- Guides the pull cord inside a robot finger, so that it bends without rubbing on the aluminium.
- Cord: braided polyethylene, 0.7 mm, up to 160 N. It turns by as much as 87° round the part when the knuckle is bent.
- Turns on a fixed, hardened pin of 1.5 mm.
- Channel in the finger: 3.3 mm wide.
- A rubber sleeve closes the channel over it and leaves room for 4.4 mm across.
- The next one stands 6 mm away.
- Slow, short turns; no regular greasing.
- 3,600 a year.

At 160 N and 87° of turn, the cord presses with 2 x 160 x sin 43.5° = 220 N. Ball bearings of this size would not carry that, so it is a plain bearing: phosphor bronze on the hardened pin. Over 1.5 x 3.1 mm the pressure is 47 MPa, acceptable because it only turns slowly and a little. Wear without grease is to be watched.

A braided cord lasts longer on a large radius, so I use nearly all the room: 4.2 mm at the rims and 3.8 mm at the waist, more than five times the cord's thickness. The waist is 1.1 mm wide and flat, so the braid can spread, and gentle cones on both sides bring the cord back to the middle.

The width of 3.1 mm leaves 0.2 mm of play in the channel, and the bore is 1.6 mm. It is turned from bar.

The model, in build123d:

```python
"""Roller."""

import math
from build123d import *

ROLLER_D = 4.2
ROLLER_WAIST_D = 3.8
ROLLER_BORE = 1.6
ROLLER_W = 3.1
ADD = Mode.ADD
CUT = Mode.SUBTRACT


def outline(corners):
    """A face through corners (u, v) or (u, v, radius)."""
    points, turns = [Vector(c[0], c[1]) for c in corners], []
    for k, p in enumerate(points):
        a, b = (points[k - 1] - p).normalized(), (points[(k + 1) % len(points)] - p).normalized()
        radius, half = corners[k][2] if len(corners[k]) > 2 else 0, math.radians(a.get_angle(b)) / 2
        reach = radius / math.tan(half)
        turns.append((p + a * reach, p + (a + b).normalized() * (radius / math.sin(half) - radius), p + b * reach) if radius else (p, None, p))
    edges = []
    for (start, middle, end), following in zip(turns, turns[1:] + turns[:1]):
        edges += [Edge.make_three_point_arc(start, middle, end)] if middle else []
        edges += [Edge.make_line(end, following[0])] if (end - following[0]).length > 1e-6 else []
    face = Face(Wire(edges))
    return face if face.normal_at().Z > 0 else -face


def extruded(axis, sketch, start, end, mode=ADD, at=Location()):
    """Extrudes corners or a sketch along an axis: across x it is drawn in (y, z), across y in (x, z), across z in (x, y)."""
    plane, way = {"x": (Plane.YZ, 1), "y": (Plane.XZ, -1), "z": (Plane.XY, 1)}[axis]
    faces = [outline(sketch)] if isinstance(sketch, list) else sketch.faces()
    place = at * plane.offset(way * start).location
    return extrude([f.moved(place) for f in faces], amount=way * (end - start), dir=Plane(place).z_dir, mode=mode)


def rounds(axis, spots, d, start, end, mode=CUT, at=Location()):
    """Round holes along an axis, or round bosses."""
    with BuildSketch() as circles:
        with Locations(*spots):
            Circle(d / 2)
    return extruded(axis, circles.sketch, start, end, mode, at)


def turned(profile, mode=ADD, at=Location(), solid=True):
    """Revolves (radius, z) about z; a solid profile is closed along the axis."""
    corners = [(0, profile[0][1]), *profile, (0, profile[-1][1])] if solid else profile
    corners = [c for c, before in zip(corners, corners[-1:] + corners) if c[:2] != before[:2]]
    return revolve(outline(corners).moved(at * Plane.XZ.location), Axis.Z.located(at), mode=mode)


ROLLER = [(ROLLER_D / 2, 0), (ROLLER_D / 2, 0.3), (ROLLER_WAIST_D / 2, 1), (ROLLER_WAIST_D / 2, ROLLER_W - 1), (ROLLER_D / 2, ROLLER_W - 0.3), (ROLLER_D / 2, ROLLER_W)]

with BuildPart() as roller:
    turned(ROLLER)
    rounds("z", [(0, 0)], ROLLER_BORE, 0, ROLLER_W)

result = roller.part
```
